The side of a robot's wrist holds a train of gears in grease. Design the lid of that gear case, which also supports the outer ends of its shafts. Measure from the middle of the joint face, x along the case.

Two ball bearings, 20 by 32 by 7, stand out of the case at x = ±77.5, from 1 to 8 mm above the joint face. Between them, at x = 0, a fixed pin 20 mm across stands 7 mm out. The case has a rim of 279 by 124 with round ends, M6 threads at (±77.5, ±53), (0, ±53) and (±130.5, 0), and locating pins of 6 mm at (39, 53) and (-39, -53), standing 6 mm out.

At peak torque the middle pin pushes sideways with about 2.1 kN and each bearing with 0.8 kN. Misaligned shafts would make the gears noisy. New grease for the wrist has to enter here, through an M10 x 1 nipple. Coolant strikes the outside. 2,000 a year.

This lid is a bearing plate first, so the places of its three seats matter most. I mill it from 12 mm aluminium plate and cut the seats and the dowel holes in one set-up. The two pins then carry that accuracy over to the case, which screws in clearance holes could not do.

The bearing seats are 32 mm across and 8.3 mm deep. A 27 mm relief goes on to 9 mm, so the turning inner ring and shaft touch nothing, and 3 mm of plate remains outside. The bearings end 8 mm up, and seats that ended there too would leave no room for errors in length: a shaft that stood 0.1 mm too far out would load the balls endways or hold the lid off its joint. The 0.3 mm beyond the bearings takes up such errors, and retaining compound holds the outer rings. The middle seat is 20 mm across; its lead-in and the pin's chamfer, 0.5 mm each, leave 6 of the pin's 7 mm to bear, and 2.1 kN makes 2,100 / (20 × 6) = 17.5 MPa, which the aluminium takes easily.

The outline follows the rim. Eight M6 screws hold it, with heads sunk 6 mm so that they lie flush, and the outer edge has a 2 mm chamfer. The grease port goes through at (39, -30), clear of all seats. The joint face is laid in anaerobic flange sealant, which keeps the grease in and the coolant out. Paint protects the outside from the coolant.

The part in build123d (millimetres):

```python
"""Cheek cover."""

import math
from collections import namedtuple
from build123d import *

Bolts = namedtuple("Bolts", "size length grip places")  # places lie on the joint face, +z toward the head
Seat = namedtuple("Seat", "place d depth lead", defaults=[0])  # a bore under place, with its lead-in chamfer
Drilled = namedtuple("Drilled", "place d depth")
Bearing = namedtuple("Bearing", "name bore outside width grams")
HERE, FLIP = Location(), Rot(180, 0, 0)


def up(z):
    return Pos(0, 0, z)


def grid(x, y):
    return [(i * x / 2, j * y / 2) for i, j in ((1, 1), (-1, 1), (-1, -1), (1, -1))]


def pair(x):
    return [(-x / 2, 0), (x / 2, 0)]


def box(x0, x1, y0, y1, r=0):
    return [(x0, y0, r), (x1, y0, r), (x1, y1, r), (x0, y1, r)]


def bolts(size, length, grip, face, points):
    return Bolts(size, length, grip, [face * Pos(x, y) for x, y in points])


LEAD = 0.5
CLEARANCE = {3: 3.4, 4: 4.5, 5: 5.5, 6: 6.6, 8: 9, 10: 11, 12: 13.5, 16: 17.5, 20: 24}
HEAD = {3: 5.5, 4: 7, 5: 8.5, 6: 10, 8: 13, 10: 16, 12: 18, 16: 24, 20: 30}  # ISO 4762
PORT = 10
PORT_THREAD = 10
B6804 = Bearing("deep groove ball bearing 6804-2RS C4, 20x32x7", 20, 32, 7, 18)
MODULE = 2.5
CROSS_TEETH = 31
CROSS_X = -2 * MODULE * CROSS_TEETH  # its size is the distance between the two bearings
SHAFT = 20
CHEEK_WIDE = 124
CHEEK_COVER_THICK = 12
CHEEK_BOLTS = bolts(6, 16, 6, HERE, grid(-CROSS_X, 106) + [(0, 53), (0, -53)] + pair(106 - CROSS_X))
CHEEK_DOWELS, CHEEK_DOWEL = [Pos(39, 53), Pos(-39, -53)], (6, 12)  # a round dowel and a diamond pin
CHEEK_INLET = Drilled(Pos(39, -30, CHEEK_COVER_THICK), 9, CHEEK_COVER_THICK + 5)  # the wrist's grease goes from here through all three reducers


def outline(corners):
    """A face through corners (x, y) or (x, y, radius)."""
    points, ends = [Vector(c[0], c[1]) for c in corners], []
    for k, corner in enumerate(corners):
        p, r = points[k], corner[2] if len(corner) > 2 else 0
        a, b = (points[k - 1] - p).normalized(), (points[(k + 1) % len(points)] - p).normalized()
        half = math.radians(a.get_angle(b)) / 2
        ends.append((p + a * (r / math.tan(half)), p + (a + b).normalized() * (r / math.sin(half) - r), p + b * (r / math.tan(half))) if r else (p,))
    rim = []
    for end, following in zip(ends, ends[1:] + ends[:1]):
        rim += [Edge.make_three_point_arc(*end)] if len(end) > 1 else []
        rim.append(Edge.make_line(end[-1], following[0]))
    return Face(Wire(rim))


def slab(corners, z0, z1, place=HERE, taper=0, mode=Mode.ADD):
    """Extrudes an outline from z0 to z1 of the place."""
    sketch = outline(corners) if isinstance(corners, list) else corners
    extrude(place * up(z0) * sketch, abs(z1 - z0), place.z_axis.direction * (1 if z1 > z0 else -1), taper=taper, mode=mode)


def sink(profile, places):
    """Cuts one turned shape at each place."""
    tool = Solid.revolve(Plane.XZ * outline(profile), 360, Axis.Z)
    add([place * tool for place in places], mode=Mode.SUBTRACT)


def bore(*seats):
    for place, d, depth, lead in seats:
        mouth = [(d / 2, -lead), (d / 2 + lead, 0)] if lead else [(d / 2, 0)]
        sink([(0, -depth), (d / 2, -depth), *mouth, (0, 0)], [place])


def drill(*holes):
    """Holes to the drill's tip."""
    for place, d, depth in holes:
        sink([(0, -depth), (d / 2, 0.3 * d - depth), (d / 2, 2), (0, 2)], [place])


def clear(pattern, sunk=0):
    """Clearance holes through the grip, with counterbores so deep."""
    r, head, grip = CLEARANCE[pattern.size] / 2, HEAD[pattern.size] / 2 + 1, pattern.grip
    sink([(0, 0), (r, 0), (r, grip), (head, grip), (head, grip + sunk), (0, grip + sunk)] if sunk else box(0, r, 0, grip), pattern.places)


def port(*holes):
    """Grease ways, tapped at the mouth."""
    drill(*holes)
    sink(box(0, PORT / 2, -PORT_THREAD, 2), [hole.place for hole in holes])


def oblong(length, width):
    with BuildSketch(mode=Mode.PRIVATE) as sketch:
        SlotOverall(length, width)
    return sketch.sketch


COVER_PLAY = 0.3  # beyond the bearings, for errors in length; retaining compound holds their outer rings
COVER_SEATS = [Seat(Pos(x, 0) * FLIP, B6804.outside, B6804.width + 1 + COVER_PLAY, LEAD) for x, _ in pair(-CROSS_X)] + [Seat(FLIP, SHAFT, B6804.width + 1, LEAD)]
COVER_RELIEFS = [Seat(seat.place * up(-seat.depth), 27, 1 - COVER_PLAY) for seat in COVER_SEATS[:2]]
COVER_EDGE = 2

with BuildPart() as part:
    slab(oblong(CHEEK_WIDE - CROSS_X, CHEEK_WIDE), 0, CHEEK_COVER_THICK)
    chamfer(part.edges().group_by(Axis.Z)[-1], COVER_EDGE)
    chamfer(part.edges().group_by(Axis.Z)[0], LEAD)
    bore(*COVER_SEATS, *COVER_RELIEFS)
    clear(CHEEK_BOLTS, sunk=CHEEK_COVER_THICK - CHEEK_BOLTS.grip)
    drill(*(Drilled(place * FLIP, CHEEK_DOWEL[0], 9) for place in CHEEK_DOWELS))
    port(CHEEK_INLET)

result = part.part
```
